- The nose of a robotic mower gets light on a 40 % climb. This piece must add at least 1 kg there, as far forward as it can go.
- It also guards the nose from below, and stops the floating shell once that has moved back 20 mm.
- Datum: the midpoint between the two caster pivots, at the chassis floor, 80 mm above the lawn.
- Fixing points in the floor, for 3.5 mm screws: 56 mm forward and 22 mm to each side; 38 mm forward and 38 mm to each side.
- Shell: its inner face is about 146 mm forward at the middle, and curves back at the sides. At the nose its lower edge hangs 8 mm below the chassis floor.
- Casters: pivots 153 mm to each side, each sweeping a radius of 76 mm.
- Pick-up coils for the boundary wire sit on a board that starts 24 mm forward. Keep magnetic metal from under it.
- Keep 60 mm clear above the lawn. Stones, wet grass.
- Yearly need: 2,000.

Weight is the main job, so a cheap dense plate does it best. S235 steel, 10 mm thick and with an area of about 144 cm², weighs 144 × 1 × 7.85 = 1,130 g. It hangs flat under the floor and leaves 70 mm above the lawn.

The outline is laser-cut. The front edge is an arc of 192 mm radius, 125 mm forward of the pivots, so the shell meets it just after its 20 mm of travel. Two wings reach 114 mm to each side, which puts more weight forward. Their rear corners stay about 10 mm outside the casters' sweep.

At the back the plate narrows to 112 mm and ends 29 mm forward of the pivots, 5 mm short of the coils' board. Four 4 mm holes take the screws. Corners are rounded to 6 mm, and after tumbling the plate is powder-coated against rust.

CAD program (build123d, mm):

```python
"""Under-plate. Guards the nose, holds it down on the caster stems on a climb, and is the shell's last stop; it ends before the pick-up coils.

Forward is -x. The midpoint between the caster pivots lies at x = -256, y = 0; the chassis floor is z = 0, and the plate hangs below it."""

import math
from build123d import *

TAPPING_CLEAR = 4
SIDES = (-1, 1)
SKID_T = 10
SKID_X = -381
SKID_NOSE_R = 192
SKID_TIP_Y = 116
SKID_END_X = -285
SKID_SIDE = [(-330, 108), (-318, 56), (SKID_END_X, 56)]
SKID_SCREWS = [(x, s * y) for s in SIDES for x, y in ((-312, 22), (-294, 38))]
UP = (Align.CENTER, Align.CENTER, Align.MIN)


def mirrored(corners):
    return [(x, -y, *radius) for x, y, *radius in corners[::-1]]


def rounds(points, d, z0, z1, mode=Mode.ADD):
    with Locations(*[(x, y, min(z0, z1)) for x, y in points]):
        Cylinder(d / 2, abs(z1 - z0), align=UP, mode=mode)


def holes(points, d, z0, z1):
    rounds(points, d, z0, z1, Mode.SUBTRACT)


tip = (SKID_X + SKID_NOSE_R - math.sqrt(SKID_NOSE_R**2 - SKID_TIP_Y**2), SKID_TIP_Y)
side = [tip, *SKID_SIDE]
with BuildPart() as plate:
    with BuildSketch() as flat:
        with BuildLine():
            Polyline(*side, *mirrored(side))
            ThreePointArc(mirrored(side)[-1], (SKID_X, 0), tip)
        make_face()
        fillet(flat.vertices(), 6)
    extrude(amount=-SKID_T)
    holes(SKID_SCREWS, TAPPING_CLEAR, 0, -SKID_T)

result = plate.part
```
